Riders set how fast a bicycle shock returns by turning a small wheel with one finger, often in gloves.

- The wheel lies in a through slot, 6.5 mm wide and 21.2 long with round ends, in a block 13 mm thick. The finger reaches it from both faces.
- Through its centre goes a needle with a hexagon 4.4 mm across flats. The needle moves 1 mm lengthwise in all, 0.5 mm per turn, while the wheel stays put.
- A sprung ball, 3.175 mm across, presses on the rim from one end of the slot. The rider should feel at least 12 steps over the needle's travel.
- Wet and muddy; the colour should mark it as a control.
- Quantity: 20,000 a year.

One millimetre at 0.5 mm per turn is two turns, so eight notches a turn give 16 steps. Eight scallops of 2.5 mm radius, 0.8 mm deep, serve both as ball seats and as finger grip.

A diameter of 20 mm goes into the 21.2 mm slot and stands 3.5 mm out of the block on each face, enough for a gloved finger. The hub is 6.2 mm wide, 0.15 mm clear on each side. It touches the slot only with a small face 8 mm across, which keeps friction low. The rim tapers to 3 mm wide, so mud has room to fall out.

The 4.5 mm hexagon turns the needle and lets it slide through.

The load is only a finger's, so 6061 is ample. It is turned, the scallops are milled, and it is anodised red.

CAD program (FreeCAD, mm):

```python
"""Rebound wheel."""

import math

import FreeCAD as App
import Part
from FreeCAD import Vector

HEX_AF = 4.5
WHEEL_D, WHEEL_W, CLICKS, SCALLOP_R, SCALLOP_DEPTH = 20, 6.2, 8, 2.5, 0.8
WHEEL_HALF = [(WHEEL_W / 2, 8), (2.7, 8.8), (2.7, 16.6), (1.5, WHEEL_D)]  # from hub to rim

X_AXIS = Vector(1, 0, 0)


def turn(corners):
    """Revolves corners (x, diameter) about X."""
    points = [Vector(x, d / 2, 0) for x, d in corners]
    profile = Part.Face(Part.makePolygon(points + points[:1]))
    return profile.revolve(Vector(0, 0, 0), X_AXIS, 360)


wheel = turn([(WHEEL_W / 2, 0), *WHEEL_HALF, *[(-x, d) for x, d in WHEEL_HALF[::-1]], (-WHEEL_W / 2, 0)])

hex_r = HEX_AF / 2 / math.cos(math.pi / 6)
hex_points = [
    Vector(-WHEEL_W, hex_r * math.cos(i * math.pi / 3), hex_r * math.sin(i * math.pi / 3))
    for i in range(6)
]
hexagon = Part.Face(Part.makePolygon(hex_points + hex_points[:1])).extrude(X_AXIS * (2 * WHEEL_W))

scallop = Part.makeCylinder(
    SCALLOP_R,
    2 * WHEEL_W,
    Vector(-WHEEL_W, 0, WHEEL_D / 2 - SCALLOP_DEPTH + SCALLOP_R),
    X_AXIS,
)
scallops = [scallop.rotated(Vector(0, 0, 0), X_AXIS, i * 360 / CLICKS) for i in range(CLICKS)]

result = wheel.cut([hexagon, *scallops]).removeSplitter()
Part.show(result)
```
